We need a piece that separates the glue end of a dispensing valve from its air cylinder, guides the stem between them and lets any glue leak show outside. Zero is its lower face; heights in mm.

- Below: a body with a 15.95 register reaching 2.5, and a gland inside it reaching 2.2.
- Centre: stem 3.97, sliding 5 mm at up to 600 cycles a minute, with a 4 x 1.5 air seal and a pressed bush 4 x 8 x 4.
- Above, at 10: a barrel with an 18 bore, sealed by a 15.5 x 1.5 ring.
- A closing spring, 11.4 inside and 14 outside, stands at 14.
- At 15.5 a 10 mm stop washer lands, driven by up to 216 N of air force.
- Four M3 tie screws pass on an 18 square.

The outside runs flush with its neighbours, 26 square with corners turned to 32.5. Air reaches 7 kgf/cm². It must be light; 1,500 a year.

Light weight and modest loads point to 6061-T6. I turn it from square bar from both ends, then drill and anodise it.

The lower room is 16 mm across and 8 mm high. It fits the register and bares 8 − 2.5 = 5.5 mm of stem above it. That exceeds the 5 mm stroke, so stem that has been in the gland never reaches the air seal. Two 2.5 mm cross holes at 3.5 mm give four vent mouths.

The rod seal lies in a 6.5 mm pocket, squeezed to 1.27 mm, and the bush above keeps it in. The bush ends flush at 15.5 mm, so the stop washer lands on bush and spacer together.

The 17.95 mm spigot is 4 mm long, with a groove 1.2 mm deep for its ring. A 10.5 mm pilot on top centres the spring with 0.45 mm a side.

CAD program (FreeCAD, mm):

```python
"""Spacer."""

import FreeCAD as App
import Part
from FreeCAD import Vector

edge = 0.2  # broken edges and seams
lead = 0.3  # lead-in on spigots, bores and shaft ends
pocket_lead, pocket_flare = 0.6, 0.35  # lead-in of the pocket that the rod seal is pushed into: its length, and how far it opens a side
pilot_play = 0.05  # a spigot in its register, on diameter
side = 26
corner_d = 32.5
spacer_l = 10
groove_w, groove_h = 2, 1.2  # radial groove for a 1.5 cord
register_d = 16
spring_room_d = 18
spigot_l, spigot_land = 4, 1.2
tie_pitch, tie_hole_d = 18, 3.4
vent_d, vent_z = 2.5, 3.5
vent_room_h = 8  # bares 5.5 of the stem, more than the longest stroke, so that no wetted part reaches the air seal
rod_hole_d, rod_pocket_d, rod_pocket_h = 4.2, 6.5, 2.2
spring_pilot_d, spring_pilot_l = 10.5, 1.5
spacer_top = spacer_l + spigot_l + spring_pilot_l
bush_d, bush_l = 8, 4
bush_z = spacer_top - bush_l


def half_section(*corners):
    """Face to revolve about Z, through corners given as (diameter, z)."""
    points = [Vector(d / 2, 0, z) for d, z in corners]
    return Part.Face(Part.makePolygon(points + points[:1]))


def turned(section):
    """Solid of revolution of a half section about Z."""
    return section.revolve(Vector(0, 0, 0), Vector(0, 0, 1), 360)


def square_block(length):
    """A length of the square section with turned corners and broken ends."""
    block = Part.makeBox(side, side, length, Vector(-side / 2, -side / 2, 0))
    block = block.common(Part.makeCylinder(corner_d / 2, length))
    ends = [e for e in block.Edges if abs(e.Vertexes[0].Z - e.Vertexes[-1].Z) < 1e-6]
    return block.makeChamfer(edge, ends)


def spigot_section(into, z, way):
    """Outline of a spigot with its ring groove for a bore of that size, from a face at z, upward (1) or downward (-1)."""
    d, root = into - pilot_play, into - 2 * groove_h
    steps = [(0, 0), (d, 0), (d, spigot_land), (root, spigot_land), (root, spigot_land + groove_w),
             (d, spigot_land + groove_w), (d, spigot_l - lead), (d - 2 * lead, spigot_l), (0, spigot_l)]
    return half_section(*[(across, z + way * along) for across, along in steps])


foot, pocket = spacer_l + spigot_l, bush_z - rod_pocket_h
spacer = square_block(spacer_l)
spacer = spacer.fuse(turned(spigot_section(spring_room_d, spacer_l, 1)))
# pilot for the spring
spacer = spacer.fuse(turned(half_section(
    (0, foot), (spring_pilot_d, foot), (spring_pilot_d, spacer_top - lead),
    (spring_pilot_d - 2 * lead, spacer_top), (0, spacer_top)))).removeSplitter()
# vented room over the gland, rod seal pocket and bush seat
spacer = spacer.cut(turned(half_section(
    (0, 0), (register_d + 2 * lead, 0), (register_d, lead), (register_d, vent_room_h), (rod_hole_d, vent_room_h), (rod_hole_d, pocket),
    (rod_pocket_d, pocket), (rod_pocket_d, bush_z - pocket_lead), (rod_pocket_d + 2 * pocket_flare, bush_z), (bush_d, bush_z),
    (bush_d, spacer_top - lead), (bush_d + 2 * lead, spacer_top), (0, spacer_top))))
# vents
for along in (Vector(0, 1, 0), Vector(1, 0, 0)):
    spacer = spacer.cut(Part.makeCylinder(vent_d / 2, 2 * side, Vector(0, 0, vent_z) - along * side, along))
for x in (-tie_pitch / 2, tie_pitch / 2):
    for y in (-tie_pitch / 2, tie_pitch / 2):
        spacer = spacer.cut(Part.makeCylinder(tie_hole_d / 2, spacer_l + 2, Vector(x, y, -1)))

result = spacer.removeSplitter()
Part.show(result)
```
